- Dry housing in a pool robot, tested at 0.5 bar; 20,000 a year.
- Datum: floor under the front axle; x left, y rearward, z up, mm.
- Cover: lies on top at z 104, on a 3 mm rubber cord; 3.5 mm screws.
- Battery: 226 x 47 x 76 high, middle at y 278.6; upright edges rounded 11, the others 2.
- Pump motor: 42 across, hangs from the cover at y 221 to z 80.
- Two drive motors: 36 across, faces at x ±122.5, shafts at y 328, z 46.5. Four M3 screws on a 28 circle, each with a bonded seal 7.5 across under its head; shaft seals 8 x 16 x 7.
- Axle plates: faces at x ±144.5, with sockets 1 deep for the ends of the housing's bosses; 3.5 mm screws at y 328 ±32, z 62 and 88. One wheel may carry 92 N, 50 outside that face.
- Chassis: seats at z 21, at (0, 232) and (±100, 355), screwed from below.
- Filter basket: fills all ahead of y 234 but a slot 90 wide that starts at y 176.

The basket leaves only a slot for the pump motor, so the plan is a wide body with a narrow lobe in front, 58 mm across.

Pressure and wheel loads call for a stiff plastic that takes up little water: PBT-GF30, injection moulded. The floor spans about 118 mm. At 3.5 mm thick and 0.5 bar it sees 0.05 x 118²/(2 x 3.5²) = 28 MPa.

A 13 mm flange carries the cover. Its groove is 2.3 mm deep, which squeezes the cord by a quarter, and all cover screws stand outside the cord, so their holes cannot leak.

On each flank a pad 5 mm thick takes the motor's screws, and a collar on it holds the shaft seal. Four bosses beside it carry the axle plate. A slide on each side of the mould forms these. The motor's screw holes run through into the dry room, and the bonded seals under the screws' heads close them. The other screw holes are blind or lie outside the cord.

Ribs inside hold the battery at its rear and ends.

The part in CadQuery (millimetres):

```python
"""Motor box."""

import math
import cadquery as cq

SIDES = (1, -1)
DRAFT = 1
PILOT, GLASS = {2.9: 2.3, 3.5: 2.8, 4.2: 3.3}, 0.2  # cored holes for thread-forming screws, and what they take more in glass-filled plastic
BOSS_D, CLEAR_D = 7.4, 3.9  # boss and clearance hole of a 3.5 screw
ROOT = 1.2
BOX_ROOT = 1.8
WHEELBASE = 328
REAR_R = 78
MODULE = 1.5
PINION_TEETH = 14
RING_TEETH = 56
MOTOR_Z = REAR_R - MODULE * (RING_TEETH - PINION_TEETH) / 2
PLATE_IN = 144.5
PLATE_SCREWS = [(s * 32, z) for s in SIDES for z in (-16, 10)]  # from the rear axle
DECK_Z = 21
BOX_TOP, BOX_WALL, FLANGE, FLANGE_T, PUMP_Y = 104, 3.5, 13, 4.4, 221
BOX_PLAN = [(29, PUMP_Y - 29, 28.5), (29, 250, 16), (115, 250, 10), (128, 300, 30), (128, 368, 10)]  # x, y, corner radius
LOBE_R = 38
BOX_SCREWS = [(0, PUMP_Y - LOBE_R), *((s * x, y) for s in SIDES for x, y in ((LOBE_R, PUMP_Y), (45, 241), (76, 241), (120, 247), (130, 272), (112, 377), (68, 377), (23, 377)))]
FLANK_SCREWS = [(s * 136.5, y) for s in SIDES for y in (309, 347)]  # these go in from below
BOX_FEET, BOX_SLIDE_Y = [(0, 232), (100, 355), (-100, 355)], (289, 365)
MOTOR_X = 122.5
MOTOR_PAD = 5
MOTOR_PCD = 28
SEAL_D = 16
SEAL_W = 7
BATTERY = (226, 47, 76)
BATTERY_Y = 278.6


def rod(d0, d1, a, b):
    """A round bar from a to b, d0 across at a and d1 at b."""
    a, b = cq.Vector(a), cq.Vector(b)
    return cq.Solid.makeCone(d0 / 2, d1 / 2, (b - a).Length, a, b - a)


def post(d, x, y, z0, z1, draft=0.6):
    """An upright pin or boss, d across at z0, that grows by its draft toward z1."""
    return rod(d, d + 2 * abs(z1 - z0) * math.tan(math.radians(draft)), (x, y, z0), (x, y, z1))


def pilot(screw, a, b, more=0.0):
    """The cored hole for a thread-forming screw, from its mouth a to its floor b."""
    mouth_d = PILOT[screw] + 0.1 + more
    return rod(mouth_d, mouth_d - 2 * (cq.Vector(b) - cq.Vector(a)).Length * math.tan(math.radians(0.6)), a, b)


def group(solids):
    """Several solids on one workplane."""
    return cq.Workplane("XY").newObject(list(solids))


def both(corners):
    """The corners of a figure that is the same on both sides of x = 0."""
    return [*corners, *((-c[0], *c[1:]) for c in corners[::-1])]


def box_plan(by=0.0):
    """The outline of the box, grown by an offset."""
    corners = both(BOX_PLAN)
    face = cq.Face.makeFromWires(cq.Wire.makePolygon([cq.Vector(x, y, 0) for x, y, _ in corners], close=True))
    for x, y, r in corners:
        corner = min(face.Vertices(), key=lambda v: (v.Center() - cq.Vector(x, y, 0)).Length)
        face = face.fillet2D(r, [corner])
    outline = face.outerWire()
    return outline.offset2D(by)[0] if by else outline


def upright(outline, z0, z1, draft=0.0):
    """A flat outline, set at z0 and carried to z1; it narrows on the way by its draft."""
    plan = cq.Workplane("XY", origin=(0, 0, z0)).newObject([outline.translate(cq.Vector(0, 0, z0))]).toPending()
    return plan.extrude(z1 - z0, taper=draft) if draft else plan.extrude(z1 - z0)


def spun(s, corners):
    """A figure of (radius, z) turned about a motor's shaft; z points out of the side s, from the motor's face."""
    return (
        cq.Workplane("XY", origin=(s * MOTOR_X, WHEELBASE, MOTOR_Z))
        .polyline([(s * z, r) for r, z in corners])
        .close()
        .revolve(360, (0, 0, 0), (1, 0, 0))
    )


def rib(a, b, z0, z1, t):
    """A drafted rib from a to b, along x or y, t thick at its root z0."""
    return (
        cq.Workplane("XY", origin=((a[0] + b[0]) / 2, (a[1] + b[1]) / 2, z0))
        .rect(abs(b[0] - a[0]) or t, abs(b[1] - a[1]) or t)
        .extrude(z1 - z0, taper=0.6)
    )


floor, under, (bl, bw, _) = DECK_Z + BOX_WALL, BOX_TOP - FLANGE_T, BATTERY
battery_back = BATTERY_Y + bw / 2 + 0.1

box = upright(box_plan(), BOX_TOP - 1, DECK_Z, DRAFT).faces("<Z").edges().fillet(BOX_ROOT + BOX_WALL)
box = box.union(upright(box_plan(FLANGE), BOX_TOP, under, DRAFT))
shelf = box.faces("|Z").faces(">Z[1]").val()
box = box.newObject(shelf.innerWires()[0].Edges()).fillet(BOX_ROOT)

for s in SIDES:
    # draft under the flange, for the side cores
    box = box.cut(
        cq.Workplane("XZ", origin=(0, BOX_SLIDE_Y[0], 0))
        .polyline([(s * 130, under), (s * 142, under), (s * 142, under + 0.13)])
        .close()
        .extrude(BOX_SLIDE_Y[0] - BOX_SLIDE_Y[1])
    )

# bosses round the motors' shafts
for s in SIDES:
    box = box.union(spun(s, [(0, 0), (19, 0), (18.8, MOTOR_PAD), (10.1, MOTOR_PAD), (10, MOTOR_PAD + SEAL_W), (0, MOTOR_PAD + SEAL_W)]))

# posts of the side plates, rounded where they meet the wall
box = box.union(group(
    rod(8.6, 8, (s * 124, WHEELBASE + y, REAR_R + z), (s * (PLATE_IN + 1), WHEELBASE + y, REAR_R + z))
    for s in SIDES for y, z in PLATE_SCREWS
))
box = box.edges().filter(
    lambda e: abs(e.Center().x) < 129
    and any(math.hypot(e.Center().y - WHEELBASE - y, e.Center().z - REAR_R - z) < 5 for y, z in PLATE_SCREWS)
).fillet(ROOT)

box = box.cut(upright(box_plan(-BOX_WALL), BOX_TOP, floor, DRAFT).faces("<Z").edges().fillet(BOX_ROOT))
box = box.cut(upright(box_plan(2.2), BOX_TOP, BOX_TOP - 2.3).cut(upright(box_plan(-1.7), BOX_TOP, BOX_TOP - 3)))  # groove for a 3 mm cord

box = box.union(group(post(BOSS_D, x, y, BOX_TOP - 14, BOX_TOP - 4) for x, y in BOX_SCREWS))
box = box.cut(cq.Workplane("XY", origin=(0, 0, BOX_TOP - 5)).pushPoints(FLANK_SCREWS).circle(CLEAR_D / 2).extrude(5))
box = box.union(group(rod(8.2, 7.6, (x, y, floor - 1), (x, y, DECK_Z + 15)) for x, y in BOX_FEET))

behind = cq.Workplane("XY", origin=(0, battery_back, 0)).box(400, 400 - battery_back, 50, centered=(True, False, False))
for x in (-70, -24, 24, 70):
    box = box.union(rib((x, 254), (x, 364), floor - 1, floor + 3, 2.2).intersect(behind))

between = cq.Workplane("XY").box(2 * MOTOR_X, 400, 99, centered=(True, False, False))
for s in SIDES:
    # the motor's seat
    for k in SIDES:
        y = WHEELBASE + k * MOTOR_PCD / 2 * math.sin(math.radians(45))
        box = box.union(rib((s * (MOTOR_X - 2), y), (s * (MOTOR_X + 3), y), floor - 1, MOTOR_Z + 13, 6).cut(between))
    # cradle of the battery
    for x in (45, 90):
        box = box.union(rib((s * x, battery_back), (s * x, 308), floor - 1, floor + 45, 2.4))
    box = box.union(rib((s * (bl / 2 + 0.1), BATTERY_Y), (s * 119.8, BATTERY_Y), floor - 1, floor + 45, 2.4))

# bores for the seals, the motors' screws and the side plates' screws
end = MOTOR_PAD + SEAL_W
for s in SIDES:
    box = box.cut(spun(s, [(0, -1), (6.05, -1), (6.05, MOTOR_PAD), (SEAL_D / 2, MOTOR_PAD), (SEAL_D / 2, end - 0.5), (SEAL_D / 2 + 0.5, end), (0, end)]))
    box = box.cut(
        cq.Workplane("YZ", origin=(s * (MOTOR_X - 1), WHEELBASE, MOTOR_Z))
        .polarArray(MOTOR_PCD / 2, 45, 360, 4)
        .circle(3.3 / 2)
        .extrude(s * (MOTOR_PAD + 2))
    )
    box = box.cut(group(
        pilot(3.5, (s * (PLATE_IN + 1), WHEELBASE + y, REAR_R + z), (s * 129, WHEELBASE + y, REAR_R + z), GLASS)
        for y, z in PLATE_SCREWS
    ))

box = box.cut(group(pilot(3.5, (x, y, BOX_TOP), (x, y, BOX_TOP - 14), GLASS) for x, y in BOX_SCREWS))
box = box.cut(group(pilot(3.5, (x, y, DECK_Z), (x, y, DECK_Z + 12), GLASS) for x, y in BOX_FEET))

result = box
```
